A 50 kg delta robot base hangs from a ceiling pad by this part, which also lets its cables in from two sides. The pad lies 118 mm above the base's top plate and has ten M8 threads on a 171 mm circle, in two opposite groups of five, 18° apart; the screws come from below on 16 mm washers, at 15 Nm. The plate has a 115 mm register 4.5 mm deep, six M8 screws on a 130 mm circle that reach up 18 mm, and a 6 mm dowel on that circle, standing out 7 mm. Two of these screws are in line with the middles of the pad's groups; seen from above, the dowel is 30° anticlockwise from one of them. Between the pad's screw groups, two cable brackets 90 mm high bolt on, 63 mm from the centre line. Each has a 60 mm opening, M4 screws at ±36 mm in three rows 37 mm apart, and a 4 mm dowel 18 mm above each middle screw. The arms tip it with up to 510 Nm. The plant builds 300 a year.

Cut from solid, this would start as a 9 kg bar 190 mm across, most of it chips. A flanged bush sand-cast in A356 and heat-treated to T6 saves that, and is then turned all over.

The tube is 150 mm outside and 105 inside. Two 60 mm windows let the cables in, with flats beside them for the brackets. The windows run out through the top, so the flange becomes two arcs that only the pad ties together. Below them a 27 mm sill covers the M8 holes, which are drilled about 24 mm deep. Sharp milled edges would chafe the cables that pass over the sill into the bore, so both edges of the sill are rounded by 1 mm, and the windows' upright edges at the bore have a bevel 1.7 mm wide. Those at the flats lie flush against the brackets' openings.

Two columns of some 3,000 mm² each remain, 106 mm apart. In line with them, the 510 Nm puts 4.8 kN on each, under 2 MPa; across them, it bends them with about 4 MPa.

The washers set the 190 mm flange: they fit between the 2 mm root fillet and the rim. At 15 Nm a screw pulls about 9.4 kN, which presses on the casting with 68 MPa. A 114.8 mm spigot centres the neck in the plate.

The part in CadQuery (millimetres):

```python
"""Neck. Cast in A356-T6, since the robot hangs by it."""

import math
import cadquery as cq

EDGE, LEAD = 0.5, 1                 # broken edges; lead-in of seats and spigots
NECK_D, NECK_BORE, NECK_H = 150, 105, 118
NECK_FLANGE_D, NECK_FLANGE_T, NECK_FILLET = 190, 12, 2
NECK_PCD, NECK_HOLE, NECK_HOLE_STEP, NECK_HOLES = 171, 9, 18, 5  # for M8 screws from below, each on an ISO 7089 washer and a bare seat
NECK_FLAT, WINDOW_W = 63, 60
SILL_ROUND = 1                      # both edges of the sill, which the cables pass over
BEVEL_D, BEVEL_Y = 69, 27           # wide cuts that just bevel the windows' upright edges at the bore
SPIGOT_D, SPIGOT_H, SPIGOT_PLAY = 115, 4, 0.2
NECK_M = 8
NECK_THREAD = 20
NECK_SCREW_PCD = 130
NECK_SCREWS = 6
NECK_PIN_D = 6
NECK_PIN_DEPTH = 9
NECK_PIN_ANGLE = 30
BRACKET_H = 90
BRACKET_M, BRACKET_SCREW_X, BRACKET_SCREW_PITCH = 4, 36, 37
BRACKET_THREAD = 10
BRACKET_PIN_D = 4
BRACKET_PIN_DEPTH = 7
BRACKET_PIN_UP = 18
BRACKET_PLAY = 0.5                  # above the sill, and under the face that the robot hangs by
WINDOW_H = BRACKET_H + 2 * BRACKET_PLAY
SILL_H = NECK_H - WINDOW_H
PITCH = {2.5: 0.45, 3: 0.5, 4: 0.7, 5: 0.8, 6: 1, 8: 1.25, 10: 1.5}
TAP_DRILL = {4: 3.3, 5: 4.2, 6: 5, 8: 6.8, 10: 8.5}
REAM_STOCK, REAM_RUN_OUT = 0.2, 0.5
SNUG = -0.01
EASY = 0.03                         # reamed, for the sliding end


def polar(r, angle):
    return r * math.cos(math.radians(angle)), r * math.sin(math.radians(angle))


def bolt_circle(pcd, count, start=0):
    return [polar(pcd / 2, start + k * 360 / count) for k in range(count)]


NECK_PIN = polar(NECK_SCREW_PCD / 2, NECK_PIN_ANGLE)
FLANGE_HOLES = [polar(NECK_PCD / 2, side + (k - NECK_HOLES // 2) * NECK_HOLE_STEP) for side in (0, 180) for k in range(NECK_HOLES)]
BRACKET_SCREWS = [(side * BRACKET_SCREW_X, row * BRACKET_SCREW_PITCH) for side in (-1, 1) for row in (-1, 0, 1)]
BRACKET_PINS = [(side * BRACKET_SCREW_X, BRACKET_PIN_UP) for side in (-1, 1)]
NECK_SCREW_HOLES = bolt_circle(NECK_SCREW_PCD, NECK_SCREWS)


def bores(points, d, z, length):
    return cq.Workplane("XY", origin=(0, 0, z)).pushPoints(points).cylinder(length, d / 2, centered=(True, True, False))


def drill_depth(size, thread):
    return thread + 3 * PITCH[size]


def tapped(plane, points, size, thread):
    """Blind tapped holes at the points, along the plane's normal."""
    return (
        cq.Workplane(plane)
        .pushPoints(points).circle(size / 2).extrude(thread)
        .pushPoints(points).circle(TAP_DRILL[size] / 2).extrude(drill_depth(size, thread))
    )


def reamed(plane, points, d, depth, fit=0):
    """Blind dowel holes with their lead-ins at the points, along the plane's normal."""
    lead_in = cq.Solid.makeCone(d / 2 + EDGE, d / 2 - EDGE, 2 * EDGE)
    return (
        cq.Workplane(plane)
        .pushPoints(points).circle((d + fit) / 2).extrude(depth)
        .pushPoints(points).circle((d - REAM_STOCK) / 2).extrude(depth + REAM_RUN_OUT)
        .union(cq.Workplane(plane).pushPoints(points).eachpoint(lambda loc: lead_in.moved(loc), True))
    )


def neck_section():
    """The half section of the neck, as (diameter, z) corners."""
    spigot, under = SPIGOT_D - SPIGOT_PLAY, NECK_H - NECK_FLANGE_T
    return [(NECK_BORE, -SPIGOT_H + EDGE), (NECK_BORE + 2 * EDGE, -SPIGOT_H), (spigot - 2 * LEAD, -SPIGOT_H), (spigot, -SPIGOT_H + LEAD), (spigot, 0),
            (NECK_D - 2 * EDGE, 0), (NECK_D, EDGE), (NECK_D, under), (NECK_FLANGE_D - 2 * EDGE, under), (NECK_FLANGE_D, under + EDGE),
            (NECK_FLANGE_D, NECK_H - EDGE), (NECK_FLANGE_D - 2 * EDGE, NECK_H), (NECK_BORE + 2 * EDGE, NECK_H), (NECK_BORE, NECK_H - EDGE)]


def bracket_seats():
    """The planes of the two flats, facing into the metal."""
    return [cq.Plane(origin=(0, side * NECK_FLAT, SILL_H + WINDOW_H / 2), xDir=(side, 0, 0), normal=(0, -side, 0)) for side in (-1, 1)]


neck = (
    cq.Workplane("XZ")
    .polyline([(d / 2, z) for d, z in neck_section()]).close()
    .revolve(360, (0, 0, 0), (0, 1, 0))
)
neck = (
    neck.edges("%CIRCLE")
    .filter(lambda e: abs(e.radius() - NECK_D / 2) < 0.1 and e.Center().z > SILL_H)
    .fillet(NECK_FILLET)
)

windows = (
    cq.Workplane("XY", origin=(0, 0, SILL_H))
    .rect(WINDOW_W, NECK_FLANGE_D).extrude(WINDOW_H)
    .rarray(1, 2 * NECK_FLAT + NECK_BORE, 1, 2).rect(NECK_FLANGE_D, NECK_BORE).extrude(WINDOW_H)
)
neck = neck.cut(windows)
neck = neck.edges("%CIRCLE").filter(lambda e: abs(e.Center().z - SILL_H) < EDGE).fillet(SILL_ROUND)

neck = (
    neck
    .cut(bores([(0, -BEVEL_Y), (0, BEVEL_Y)], BEVEL_D, SILL_H + EDGE, NECK_H))  # clear of the sill
    .cut(bores(FLANGE_HOLES, NECK_HOLE, NECK_H - NECK_FLANGE_T, NECK_FLANGE_T))
    .cut(tapped("XY", NECK_SCREW_HOLES, NECK_M, NECK_THREAD))
    .cut(reamed("XY", [NECK_PIN], NECK_PIN_D, NECK_PIN_DEPTH, EASY))
)
for flat in bracket_seats():
    neck = (
        neck
        .cut(tapped(flat, BRACKET_SCREWS, BRACKET_M, BRACKET_THREAD))
        .cut(reamed(flat, BRACKET_PINS, BRACKET_PIN_D, BRACKET_PIN_DEPTH, SNUG))
    )

result = neck
```
